A short conductor joins an ion trap's lower end cap to a feedthrough pin beside it. It stays on the pin when the cap is lifted off for cleaning.

Origin: on the cap's rim (62 mm diameter), at the centre of a radial M2 thread; x along the rim, y up, z outward.
- Pin: nickel, 1.3 mm, parallel to y, axis at x = 8.57 and z = 0.97, top end at y = -3.9.
- M2 x 4 screw, head 3.8 mm across.
- The cap comes down from above, past the conductor, and must not catch on it.
- The port's wall leaves about 4.5 mm outward of the rim.
- Signal of a few volts at milliamps; vacuum, 250 °C.
- Yearly need: 300.

The conductor has to give a little each time the cap goes past, and still lie flat under the screw. Oxygen-free copper, 0.3 mm thick, is soft enough, conducts well and is clean in vacuum. It is laser cut with a single bend.

The arm is 4.5 mm wide and slopes from the screw down to x = 8.57, y = -5. There it lies behind the pin and overlaps its top by about 3.3 mm. Its outer face is about 0.02 mm from the pin, close enough for a laser weld. The screw hole is 2.6 mm.

From the hole's centre upward the strap runs straight for 2.5 mm, then leans out at 30° for another 2.5 mm. The tip stands 1.25 mm off the rim, so a descending cap pushes the strap aside and does not land on its edge. All of it stays well inside the 4.5 mm to the port.

CAD program (FreeCAD, mm):

```python
"""Cap strap."""

from math import cos, radians, sin, tan

import FreeCAD as App
import Part
from FreeCAD import Vector

STRAP_ANGLE = 135
FEED_R = 33.1
ENTRANCE_FEED_ANGLE = 150
STRAP_W, STRAP_T, STRAP_DROP = 4.5, 0.3, 5
FLARE_Y, FLARE_L, FLARE_ANGLE, FLARE_R = 2.5, 2.5, 30, 0.5  # leads the entrance cap past the strap
SCREW_CLEAR_D = 2.6


def polar(r, angle):
    return r * cos(radians(angle)), r * sin(radians(angle))


STRAP_END = Vector(FEED_R * sin(radians(ENTRANCE_FEED_ANGLE - STRAP_ANGLE)), -STRAP_DROP, 0)

up, out = polar(FLARE_L, FLARE_ANGLE)
half_w = STRAP_W / 2
bend_r = FLARE_R + STRAP_T
bend_y = FLARE_Y - bend_r * tan(radians(FLARE_ANGLE / 2))

# Flat part: a slot from the screw to STRAP_END, widened up to the bend
along = STRAP_END * (1 / STRAP_END.Length)
side = Vector(-along.y, along.x, 0) * half_w
left = Vector(-half_w, 0, 0)
mid = left - side
mid = mid * (half_w / mid.Length)
corner = side + along * ((half_w - side.x) / along.x)
bend_right = Vector(half_w, bend_y, 0)
bend_left = Vector(-half_w, bend_y, 0)
outline = Part.Wire([
    Part.Arc(left, mid, side * -1).toShape(),
    Part.LineSegment(side * -1, STRAP_END - side).toShape(),
    Part.Arc(STRAP_END - side, STRAP_END + along * half_w, STRAP_END + side).toShape(),
    Part.LineSegment(STRAP_END + side, corner).toShape(),
    Part.LineSegment(corner, bend_right).toShape(),
    Part.LineSegment(bend_right, bend_left).toShape(),
    Part.LineSegment(bend_left, left).toShape(),
])
strap = Part.Face(outline).extrude(Vector(0, 0, STRAP_T))


def on_bend(r, angle):
    """Point of the flare's side profile, at an angle round the bend."""
    return Vector(-half_w, bend_y + r * sin(radians(angle)), bend_r - r * cos(radians(angle)))


# Bend and flare, drawn from the side
low = [on_bend(bend_r, a) for a in (0, FLARE_ANGLE / 2, FLARE_ANGLE)]
high = [on_bend(FLARE_R, a) for a in (0, FLARE_ANGLE / 2, FLARE_ANGLE)]
tip_low = Vector(-half_w, FLARE_Y + up, out)
tip_high = tip_low + high[2] - low[2]
profile = Part.Wire([
    Part.Arc(*low).toShape(),
    Part.LineSegment(low[2], tip_low).toShape(),
    Part.LineSegment(tip_low, tip_high).toShape(),
    Part.LineSegment(tip_high, high[2]).toShape(),
    Part.Arc(high[2], high[1], high[0]).toShape(),
    Part.LineSegment(high[0], low[0]).toShape(),
])
flare = Part.Face(profile).extrude(Vector(STRAP_W, 0, 0))

strap = strap.fuse(flare).removeSplitter()
strap = strap.cut(Part.makeCylinder(SCREW_CLEAR_D / 2, STRAP_T + 2, Vector(0, 0, -1)))

result = strap
Part.show(result)
```
